Our chemical tank needs two threaded outlets in its floor: one for the drain valve, one for the pump's suction. The same part must serve both.

The floor is flat HDPE, 3 mm thick, with a 28 mm hole for each outlet, 60 mm between centres. Take the floor's underside as the datum. The valves have a G1/2 male end, 10.5 mm long, pointing up. One of them also carries a filter whose bowl is unscrewed by hand, about 100 g altogether, so expect twisting and the odd knock.

No joint may weep crop chemicals, and the tank must empty without leaving a puddle round the outlet. Head is under 300 mm of liquid. We need 200 a year.

Welding avoids a seal that chemicals could attack, and HDPE welds soundly to an HDPE tank. A fully round part can be spin-welded, so the boss is turned from HDPE bar; 200 a year need no mould.

The body is 40 mm across and 14 mm high. Round the 28 mm hole it leaves a ring of about 640 mm² to weld, wide enough to resist the twist of a hand on the filter. Neighbouring bosses stay 20 mm apart.

A spigot, 27.8 mm across and 2 mm long, centres the boss in the hole. Spin welding melts away some 0.5 to 1 mm as the boss is pressed home, so a spigot as long as the floor is thick would stand that far proud inside and dam the last liquid. This one ends between flush and 0.5 mm below the floor's inner face.

The G1/2 thread is 13 mm deep for a 10.5 mm male end, so the valve can be turned to the wanted direction on sealant. Outside the thread 9.5 mm of wall remains, because HDPE is soft.

The model, in CadQuery:

```python
"""Drain boss."""

import cadquery as cq

TANK_WALL = 3
BOSS_D = 40
BOSS_H = 14
BOSS_HOLE = 28
BOSS_BORE = 19.25
BOSS_SPIGOT = TANK_WALL - 1  # spin welding sinks the boss by 0.5 to 1 mm
G2 = (20.955, 1.814)


def make_drain_boss():
    """Threads are plain at their major diameter."""
    return (
        cq.Workplane("XY")
        .circle(BOSS_D / 2)
        .extrude(-BOSS_H)
        .faces(">Z")
        .workplane()
        .circle((BOSS_HOLE - 0.2) / 2)
        .extrude(BOSS_SPIGOT)
        .faces("<Z")
        .workplane()
        .cboreHole(BOSS_BORE, G2[0], BOSS_H - 1)
    )


result = make_drain_boss()
```
